A 30 W servo motor hangs in the forearm of a robot and drives a toothed belt; it needs a mount that also leads its heat into the aluminium casting and lets the belt be tightened by at least 1 mm either way. From the motor's axis, with x along the forearm: the casting offers a flat recess 38 × 51 mm, a 31 × 30 opening for the motor's body and M3 threads at (0, ±20), while the motor is 28 square, with a 20 mm pilot 2 mm high and four M2.5 threads on a 30 mm circle at 45°. The belt runs 7° off x and pulls with about 26 N at peak torque, its pulley starts 9 mm above the motor's face, and 1,000 mounts are made a year.

A flat plate between motor and casting does all three jobs. It is 3 mm 5052 aluminium, which conducts heat well and is laser cut complete, slots included.

The plate is 32 × 48 mm, so it can slide in the recess and still rests on the casting at both ends. Two slots, 3.4 mm wide, let it move 1.5 mm each way along x. The belt lies only 7° off, so nearly all of that becomes tension.

The pilot hole is 20.3 mm and the four motor holes 2.9 mm. The M2.5 heads end 5.5 mm above the motor's face, under the pulley.

The slots leave little metal under the M3 heads, about 6.3 mm² each. At 0.6 N m a screw pulls about 1,000 N, which presses with 160 MPa, just under the sheet's yield. So 0.6 N m is the limit. Two such screws hold about 300 N by friction, far above the belt's pull.

The part in build123d (millimetres):

```python
"""J5 motor plate."""

import math
from collections import namedtuple
from build123d import *

CLEAR = {2: 2.4, 2.5: 2.9, 3: 3.4, 4: 4.5, 5: 5.5, 6: 6.6, 8: 9}
LEAD_IN = 0.5


def circle_of(count, across, start=0, at=(0, 0)):
    return tuple(polar(across / 2, start + 360 * k / count, at) for k in range(count))


def polar(radius, angle, at=(0, 0)):
    return at[0] + radius * math.cos(math.radians(angle)), at[1] + radius * math.sin(math.radians(angle))


Motor = namedtuple("Motor", "side case brake encoder pilot shaft reach bolts screw tip_screw")
MOTOR_30 = Motor(28, 42, 20, 16, 20, 5, 21, circle_of(4, 30, 45), 2.5, 2.5)


def sign(way):
    return 1 if way[0] == "+" else -1


def point(way, spot, level):
    u, v = spot
    return {"X": (level, u, v), "Y": (u, level, v), "Z": (u, v, level)}[way[1]]


def mouth(way, spot, level):
    """A plane on the work at that spot, facing the tool."""
    return Plane(point(way, spot, level), x_dir=point(way, (1, 0), 0), z_dir=point(way, (0, 0), sign(way)))


def tap_drill(cut):
    """The core hole of a thread: its size, and how far it runs on."""
    return round(cut.size - cut.pitch, 2), 2 * cut.pitch


def turned(profile):
    """A solid of revolution about z through (radius, z)."""
    return Solid.revolve(Face(Wire.make_polygon([(r, 0, z) for r, z in profile])), 360, Axis.Z)


def tool_room(cut):
    """What one cut takes, with its mouth at the origin."""
    depth, tip = abs(cut.top - cut.floor), math.tan(math.radians(20))
    if cut.kind in ("face", "window"):
        with BuildSketch() as outline:
            RectangleRounded(*cut.size) if cut.kind == "window" else Rectangle(*cut.size)
        return Solid.extrude(outline.face(), (0, 0, -depth))
    if cut.kind == "outline":
        r = cut.size[2]
        return turned([(r, 0), (r + 10, 0), (r + 10, -depth), (r, -depth)])
    r = cut.size / 2
    if cut.kind == "seat":
        return turned([(0, 0), (r + LEAD_IN, 0), (r, -LEAD_IN), (r, -depth), (0, -depth)])
    if cut.kind == "tapped":
        core, past = tap_drill(cut)
        return turned([(0, 0), (r, 0), (r, -depth), (core / 2, -depth), (core / 2, -depth - past), (0, -depth - past - tip * core / 2)])
    return turned([(0, 0), (r, 0), (r, -depth), (0, -depth - tip * r * (cut.kind in ("hole", "reamed")))])


def machine(cuts):
    """Takes the cuts from the part that is being built."""
    for cut in cuts:
        room = tool_room(cut)
        add([mouth(cut.way, spot, cut.top) * room for spot in cut.spots], mode=Mode.SUBTRACT, clean=False)


PLATE_TRAVEL = 3
J5_PLATE_SCREW_Y = 20
MOTOR_PLATE_T = 3


def motor_plate_outline(motor, width, screw_y, screw):
    """It leads the motor's heat into the casting, and its slots let the motor slide to tension its belt"""
    with BuildSketch() as outline:
        RectangleRounded(width, 2 * screw_y + 2 * screw + 2, 4)
        Circle(motor.pilot / 2 + 0.15, mode=Mode.SUBTRACT)
        with Locations(*motor.bolts):
            Circle(CLEAR[motor.screw] / 2, mode=Mode.SUBTRACT)
        with Locations((0, -screw_y), (0, screw_y)):
            SlotCenterToCenter(PLATE_TRAVEL, CLEAR[screw], mode=Mode.SUBTRACT)
    return outline.sketch


def wrist_plate_outline():
    return motor_plate_outline(MOTOR_30, 32, J5_PLATE_SCREW_Y, 3)


outline = wrist_plate_outline()
thick = MOTOR_PLATE_T
cuts = ()

with BuildPart() as piece:
    extrude(outline, thick)
    machine(cuts)

result = piece.part
```
